A signal tower with four lamps stands in front of each rear roof pillar of our driverless truck. The pillar is grey and rounded, 124 mm outside radius, and the lamps get lost against it. Give them a dark ground.

Heights are from the tower's foot screw, all on the pillar's corner line. The pillar has M6 threads at −77, 0 and +297 mm, and a 12 mm cable hole at +28. The tower's foot, 26 mm wide, stands off the pillar by 3 mm and is to clamp your part there. Its upper stay bears on the pillar itself, from +269 up. The lenses are 56 mm across and run from +82 to +235.

The thread at −77 is yours. The rounded face is about 170 mm wide. Loads are only the truck's shaking. 240 a year.

The foot leaves 3 mm, so the sheet is 3 mm. It is DC01, laser cut flat with its holes and then rolled to the pillar's 124 mm radius; a plain roll needs no tool of its own. Paint is black.

It runs from −112 to +263 mm. The upper end covers the lenses with 28 mm to spare and stops 6 mm under the stay, which has to reach the pillar. The width round the curve is about 102 mm, so some 20 mm of black shows on each side of the 56 mm lenses, and the whole plate stays on the rounded part of the pillar.

Two 6.6 mm holes take the foot screw at 0 and a screw of its own at −77, which keeps the plate up when a tower is changed. A 12 mm hole passes the cable. Corners are R 16, and the cut edges round the outside are broken by 0.3 mm because hands come near them. The 12 mm hole is broken by 0.3 mm on both faces too, since the tower's cable would chafe on a sharp rim as the truck shakes. The cable also runs through the pillar's own 12 mm hole, so the pillar's designer is asked to break that one by 0.3 mm at both ends.

The model, in FreeCAD:

```python
"""Lamp plate. The plate behind a signal tower.

Drawn in its place on the truck's right pillar: z is the height above the floor, and the tower's foot screw is at z = 1668.
The plan is the truck's outline, seen from above."""

import math
import FreeCAD as App
import Part
from FreeCAD import Vector

BOTH = (1, -1)  # of every pair, the right one comes first
CLEAR = {6: 6.6}
EDGE_BREAK = 0.3
HALF, BACK_R, BACK_ANGLE, CORNER_R = 635, 2800, math.radians(9.5), 130
LIP = (HALF - BACK_R * math.sin(BACK_ANGLE) - CORNER_R * (1 - math.sin(BACK_ANGLE))) / math.cos(BACK_ANGLE)
S_LIP = BACK_R * BACK_ANGLE  # s is the way along the plan from the middle of the back
S_CORNER = S_LIP + LIP
S_SIDE = S_CORNER + CORNER_R * (math.pi / 2 - BACK_ANGLE)
S_DIAGONAL = S_SIDE - CORNER_R * math.pi / 4
CORNER_X = HALF - CORNER_R
CORNER_Y = BACK_R * (1 - math.cos(BACK_ANGLE)) + LIP * math.sin(BACK_ANGLE) + CORNER_R * math.cos(BACK_ANGLE)
WRAP_IN = 3
WALL_IN = 6
LAMP_PLATE_Z, LAMP_PLATE_W, LAMP_SCREW_Z, TOWER_SCREW_Z, TOWER_CABLE_Z = (1556, 1931), 104, 1591, 1668, 1696


def skin(s, inset=0, z=0):
    """The place on the plan's corner at s: its z is the outward normal, its y is up."""
    angle = BACK_ANGLE + (s - S_CORNER) / CORNER_R
    r = CORNER_R - inset
    at = Vector(CORNER_X + r * math.sin(angle), CORNER_Y - r * math.cos(angle), z)
    turn = App.Rotation(Vector(0, 0, 1), math.degrees(angle)) * App.Rotation(Vector(1, 0, 0), 90)
    return App.Placement(at, turn)


def band(s0, s1, inset, t, z=0):
    """The section of a sheet that is rolled to the plan."""
    stops = (s0, (s0 + s1) / 2, s1)
    outer = [skin(s, inset, z).Base for s in stops]
    inner = [skin(s, inset + t, z).Base for s in stops]
    return Part.Face(Part.Wire([
        Part.Arc(*outer).toShape(),
        Part.LineSegment(outer[2], inner[2]).toShape(),
        Part.Arc(inner[2], inner[1], inner[0]).toShape(),
        Part.LineSegment(inner[0], outer[0]).toShape(),
    ]))


def corner_window(place, way, rise, r=16, depth=8):
    """A window that rounds a corner of the plate, square to the sheet at that place."""
    def point(x, y):
        return Vector(x * way, y * rise, -depth)

    x, y = -7.3 + r, -0.3 + r
    start, end = point(-7.3, y), point(x, -0.3)
    middle = point(x - r * math.sqrt(0.5), y - r * math.sqrt(0.5))
    lines = Part.makePolygon([end, point(13, -0.3), point(13, -5), point(-12, -5), point(-12, 20), point(-7.3, 20), start])
    window = Part.Face(Part.Wire([Part.Arc(start, middle, end).toShape()] + lines.Edges))
    return window.extrude(Vector(0, 0, 2 * depth)).transformed(place.toMatrix())


def sunk(d, depth, place):
    """A hole that goes into the face at that place."""
    return Part.makeCylinder(d / 2, depth + 1, Vector(0, 0, -depth)).transformed(place.toMatrix())


def break_edges(part, edge):
    """Chamfers the cut edges on both faces of a sheet or plate."""
    faces = sorted(part.Faces, key=lambda f: f.Area)[-2:]
    return part.makeChamfer(edge, [e for face in faces for e in face.Edges])


s0, s1 = S_DIAGONAL - LAMP_PLATE_W / 2, S_DIAGONAL + LAMP_PLATE_W / 2
plate = band(s0, s1, WRAP_IN, WALL_IN - WRAP_IN, LAMP_PLATE_Z[0]).extrude(Vector(0, 0, LAMP_PLATE_Z[1] - LAMP_PLATE_Z[0]))
for s, way in ((s0, 1), (s1, -1)):
    for z, rise in zip(LAMP_PLATE_Z, BOTH):
        plate = plate.cut(corner_window(skin(s + 7 * way, WRAP_IN, z), way, rise))
plate = plate.cut(sunk(12, 6, skin(S_DIAGONAL, WRAP_IN, TOWER_CABLE_Z)))  # cut first, so that its rims are broken too and spare the cable
plate = break_edges(plate, EDGE_BREAK)
for z in (LAMP_SCREW_Z, TOWER_SCREW_Z):
    plate = plate.cut(sunk(CLEAR[6], 6, skin(S_DIAGONAL, WRAP_IN, z)))

result = plate
Part.show(result)
```
